This part holds a tiny metal strut under a pushing anvil until it is pressed into a lattice.

Origin: centre of the anvil's lower face, x across the strut. The anvil is 4 in diameter and 12 long, with a slit along x, 1.1 wide and 1.6 deep, in its face. Around it the tool body has a slot 0.9 thick: 7.3 wide up to y = 10, then 6.66 wide up to y = 14.

The strut is 0.254 thick, 1.93 high and 4 long. It stands on edge with its top against the anvil and is gripped at mid-length, across its thickness. A finished twin may already stand 1.6 to either side, at the same height.

Grip with 1.5 to 2.5 N a side: less may drop it, more may pull it back out of the joint. The anvil takes the pushing force. We have no wire erosion, and need one a year.

A flat spring cut in one piece needs no pivots: two fingers joined by a bridge. I laser-cut it from 0.76 spring-hard phosphor bronze, which fits the 0.9 slot. A notch 4.08 wide drops over the anvil's top and centres the blade within 0.04.

Each finger is 0.8 wide and free for 8.7. To give about 1.9 N it must bend 0.22, yet half a strut is only 0.127. So the jaws have to reach past the middle. One tooth on the right sits between two on the left, each crossing the centre by 0.093, and the strut pushes them apart by 0.127 + 0.093 = 0.22. The root sees about 255 MPa, which the spring temper bears.

Below the anvil the jaws are narrow nibs ending at x = 1.1. Even spread, they pass the twin's face at 1.47 by about 0.15. Outside the nibs the blade stops 0.2 above the anvil's face, clear of the twin's top. The anvil's slit guides the ends.

The part in CadQuery (millimetres):

```python
"""Strut gripper blade. One tooth lies between two, and all reach past the middle: so a strut bends the fingers by more than half its thickness. The nibs pass its twin."""

import cadquery as cq

ANVIL_D = 4
ANVIL_L = 12
ANVIL_SLIT = 1.6
JAW_TOP = ANVIL_SLIT - 0.3
BLADE_T, BLADE_W, FINGER_W, BLADE_BRIDGE, BLADE_NOTCH = 0.76, 6.5, 0.8, 2, 2  # laser-cut, not wire-eroded
TIP_PLAY = 0.04
STRUT_PAD_H = 1.8
STRUT_NIB = 1.1
STRUT_TEETH_Y = (-0.15, -0.7, -1.25)
TOOTH_GAP = 0.25
PART_T = 0.254
FINGER_SPREAD = 0.22  # a part bends each finger so far: 1.9 N, and 1.5 to 2.4 N at the limits of the cut
SIDES = (-1, 1)


def spring_fingers(left, right):
    """Two fingers that end in these jaws; y = 0 is the anvil's face, but z = 0 is the blade's back, which lies 0.38 behind the anvil's axis. The bridge's notch sits on the anvil, and only the bridge is bonded."""
    w, inner, notch = BLADE_W / 2, BLADE_W / 2 - FINGER_W, ANVIL_D / 2 + TIP_PLAY
    top, root, arm = ANVIL_L + BLADE_BRIDGE, ANVIL_L - BLADE_NOTCH, JAW_TOP
    halves = [[(s * x, y) for x, y in [(notch, ANVIL_L), (notch, root), (inner, root), (inner, arm), (jaw[0][0], arm), *jaw, (w, top)]] for s, jaw in zip(SIDES, (left, right))]
    return cq.Workplane("XY").polyline([*halves[0][::-1], *halves[1]]).close().extrude(BLADE_T)


crest = PART_T / 2 - FINGER_SPREAD
valley, (upper, middle, lower) = TOOTH_GAP - crest, STRUT_TEETH_Y
nib = [(STRUT_NIB - 0.2, -STRUT_PAD_H), (STRUT_NIB, lower), (STRUT_NIB, 0.2), (BLADE_W / 2, 0.2)]

result = spring_fingers([(crest, upper), (valley, middle), (crest, lower), (valley, -STRUT_PAD_H), *nib],
                        [(valley, upper), (crest, middle), (valley, lower), (valley, -STRUT_PAD_H), *nib])
```
